Round a robot's waist, a moving cable bundle coils out to 130 mm from the upright axis. This part shields one half of it from spatter and knocks and comes off for service. Heights are from the floor; x points forward and y to this part's side. The fixed foot's top is at 22 mm, and a disc turns above with its underside at 239. At the front the part meets its opposite half at y 0, on a curved strip of 134.5 mm outside radius with M4 threads 4° from the joint, at heights 52, 168 and 183. At the rear it screws to a flat at y 100, with M5 threads at x −112, heights 61 and 164. That flat runs from x −123 to −100 and from height 37 to 190. A lug on the disc sweeps past 146 mm from the axis. The yearly number is 400.

The shield carries no load, so it is 1.5 mm DC01 sheet, laser-cut flat with all its holes, its tab bent, then rolled and powder coated.

Rolled to 134.5 mm inside, it lies on the strip and leaves the bundle 4.5 mm. Its outside, at 136 mm, clears the lug by 10 mm. It stands from 24 to 236 mm high, 2 mm above the foot and 3 mm below the turning disc, so it touches neither.

The arc runs from the front joint to 130°. There a short flat and a 40° bend turn the sheet onto the base's flat as a tab with two 5.5 mm holes. The tab is only 144 mm high, from 42 to 186, to stay inside the machined flat.

Above and below the tab the sheet ends at the bend and leaves the rear corner open. This is accepted for a spatter shield, but fine dust will get in.

CAD program (build123d, mm):

```python
"""Far drum cover."""

import math
from collections import namedtuple
from build123d import *

X, Y, Z = Vector(1, 0, 0), Vector(0, 1, 0), Vector(0, 0, 1)
CLEARANCE = {3: 3.4, 4: 4.5, 5: 5.5, 6: 6.6, 8: 9, 10: 11, 12: 13.5, 16: 18}
DRILL_POINT = 140
Holes = namedtuple("Holes", "kind out at d depth through sink pitch", defaults=(None, None))  # at: the mouths; sink: a counterbore's diameter and depth


def plane(at, out, along=None):
    return Plane(at, along or (Y if abs(out.X) > 0.9 else X), out)


def polar(radius, angle, centre=(0, 0)):
    return centre[0] + radius * math.cos(math.radians(angle)), centre[1] + radius * math.sin(math.radians(angle))


def clear(out, at, size, depth, sink=None):
    return Holes("drill", out, [Vector(p) for p in at], CLEARANCE[size], depth, True, sink)


BLOCK_HALF = 100
DRUM_RADIUS, DRUM_SHEET, DRUM_BOTTOM, DRUM_TOP, DRUM_ARC, DRUM_BEND = 134.5, 1.5, 24, 236, (0.2, 130), 2
DRUM_TAB_END, DRUM_TAB, DRUM_TAB_SCREWS = -121, (42, 186), [(-112, 61), (-112, 164)]
SEAM_ANGLE = 4
SEAM_HEIGHTS = (52, 168, 183)


def outline(points, radius=0):
    """A closed outline; a third number rounds that corner, radius all the others."""
    with BuildSketch() as sketch:
        corners = [p[:2] for p in points]
        turn = sum(a[0] * b[1] - a[1] * b[0] for a, b in zip(corners, corners[1:] + corners[:1]))
        Polygon(*(corners if turn > 0 else corners[::-1]), align=None)
        for p in points:
            if size := p[2] if len(p) > 2 else radius:
                fillet(sketch.vertices().sort_by_distance((*p[:2], 0))[0], size)
    return sketch.sketch


def oblong(u0, u1, v0, v1, radius=0):
    return outline([(u0, v0), (u1, v0), (u1, v1), (u0, v1)], radius)


def sector(centre, inner, outer, start, end, radius=0):
    with BuildSketch() as sketch:
        with BuildLine():
            rim = ThreePointArc(*(polar(outer, a, centre) for a in (start, (start + end) / 2, end)))
            root = ThreePointArc(*(polar(inner, a, centre) for a in (end, (start + end) / 2, start)))
            Line(rim @ 1, root @ 0)
            Line(root @ 1, rim @ 0)
        make_face()
        if radius:
            fillet(sketch.vertices(), radius)
    return sketch.sketch


def prism(sketch, start, end, on=Plane.XY):
    with BuildPart() as part:
        extrude(on.offset(start) * sketch, end - start, dir=on.z_dir)
    return part.part


def turned(profile, on=Plane.XY):
    """A profile of radius and height, revolved about the plane's normal."""
    with BuildPart() as part:
        revolve(Plane.XZ * outline(profile), Axis.Z)
    return on * part.part


def rod(steps, on=Plane.XY, start=0, bore=0):
    """Diameters in a row, each up to its height."""
    heights = [start, *(z for _, z in steps)]
    return turned([(bore / 2, start), *((d / 2, z) for (d, _), span in zip(steps, zip(heights, heights[1:])) for z in span), (bore / 2, heights[-1])], on)


def cut(*solids):
    for solid in solids:
        add(solid, mode=Mode.SUBTRACT)


def pilot_depth(holes):
    """How deep the drill goes at its full diameter."""
    return holes.depth + (0 if holes.through else 2.5 * holes.pitch if holes.kind == "tap" else 1)


def pilot_size(holes):
    return round(holes.d - {"tap": holes.pitch, "ream": 0.2, "drill": 0}[holes.kind] + 0.01, 1)


def drill(*patterns):
    for holes in patterns:
        profile = [(0, 0), (holes.d / 2, 0)]
        if holes.sink:
            profile[1:] = [(holes.sink[0] / 2, 0), (holes.sink[0] / 2, -holes.sink[1]), (holes.d / 2, -holes.sink[1])]
        profile.append((holes.d / 2, -holes.depth))
        pilot, deep = pilot_size(holes) / 2, pilot_depth(holes)
        profile += [(0, -deep)] if holes.through else [(pilot, -holes.depth), (pilot, -deep), (0, -deep - pilot / math.tan(math.radians(DRILL_POINT / 2)))]
        tool = turned(profile)
        with Locations(*(plane(p, holes.out).location for p in holes.at)):
            add(tool, mode=Mode.SUBTRACT)


def drum_flat():
    """The short flat between the rolled part and the tab's bend, and where the tab starts."""
    end, bend, outer = math.radians(DRUM_ARC[1]), math.radians(DRUM_ARC[1] - 90), DRUM_BEND + DRUM_SHEET
    length = (DRUM_RADIUS * math.sin(end) - BLOCK_HALF - outer * (1 - math.cos(bend))) / math.sin(bend)
    return length, DRUM_RADIUS * math.cos(end) - length * math.cos(bend) - outer * math.sin(bend)


def seam_places(radius, side):
    out = Vector(polar(1, side * SEAM_ANGLE))
    return [plane(out * radius + Z * z, out, Z) for z in SEAM_HEIGHTS]


length, tab_start = drum_flat()
with BuildPart() as cover:
    add(prism(sector((0, 0), DRUM_RADIUS, DRUM_RADIUS + DRUM_SHEET, *DRUM_ARC), DRUM_BOTTOM, DRUM_TOP))
    flat = Plane.XY.rotated((0, 0, DRUM_ARC[1]))
    add(prism(oblong(DRUM_RADIUS, DRUM_RADIUS + DRUM_SHEET, 0, length - 1), DRUM_BOTTOM, DRUM_TOP, flat))
    add(prism(oblong(DRUM_RADIUS, DRUM_RADIUS + DRUM_SHEET, length - 1, length), *DRUM_TAB, flat))
    add(prism(sector((tab_start, BLOCK_HALF + DRUM_BEND + DRUM_SHEET), DRUM_BEND, DRUM_BEND + DRUM_SHEET, 270, DRUM_ARC[1] + 180), *DRUM_TAB))
    add(prism(oblong(DRUM_TAB_END, tab_start, BLOCK_HALF, BLOCK_HALF + DRUM_SHEET), *DRUM_TAB))
    drill(clear(Y, [(x, BLOCK_HALF + DRUM_SHEET, z) for x, z in DRUM_TAB_SCREWS], 5, DRUM_SHEET))
    cut(*(rod([(CLEARANCE[4], 3)], at, -1) for at in seam_places(DRUM_RADIUS, 1)))

result = cover.part
```
